This pin carries the swinging wheel rocker under a pallet truck's fork. Measured each way from the fork's middle, it is held in 20 mm reamed holes by a lug from 38 to 53 and by the fork's wall from 77 to 91. Between them, a rocker plate from 54.5 to 74.5 turns on it in lined bushes, and presses with 38 kN at worst. Nothing may stand out beyond 91, where the pallet slides past. The rocker swings 47° at each lift, for 100,000 lifts. A 5 mm spring pin through one lug, 45.5 from the middle, is to keep it from turning or walking out. The trucks take 2,400 a year.

Bending decides the steel. Between the middles of lug and wall the span is 38.5, and 38 kN spread over 20 gives 38 x (38.5 / 4 - 20 / 8) = 271 Nm. On a 20 mm round that is 345 MPa, the full yield of S355 at this thickness. Hardened 42CrMo4 has ample reserve, and a hard surface for the bushes.

It is plain bar, 182 long, flush with the fork's wall on both sides. Heads or circlips would stand out toward the pallet. The single cross hole sits in the lug, where the bending has nearly died away.

Bar is sawn, turned half from each end with 1 mm chamfers, drilled, hardened and ground centreless to 19.96, a running fit.

The part in OpenSCAD (millimetres):

```openscad
// Pivot pin. It lies along z, with z = 0 at the fork's middle.

$fn = 96;

FORK_W = 170;
DOUBLER_T = 6;
LUG_Y = 38;
LUG_T = 15;
PIN = 20;
RUNNING_FIT = 0.04;
SPRING_PIN = 5;
CHAMFER = 1;

LUG_MIDDLE = LUG_Y + LUG_T / 2;
half = FORK_W / 2 + DOUBLER_T;
places = [-LUG_MIDDLE];

// A cylinder along z with both ends chamfered.
module chamfered_pin(d, length, c) {
    r = d / 2;
    h = length / 2;
    rotate_extrude()
        polygon([
            [0, -h], [r - c, -h], [r, -h + c],
            [r, h - c], [r - c, h], [0, h]
        ]);
}

difference() {
    chamfered_pin(PIN - RUNNING_FIT, 2 * half, CHAMFER);

    for (z = places)
        translate([0, 0, z])
            rotate([90, 0, 0])
                cylinder(d = SPRING_PIN, h = 2 * PIN, center = true);
}
```
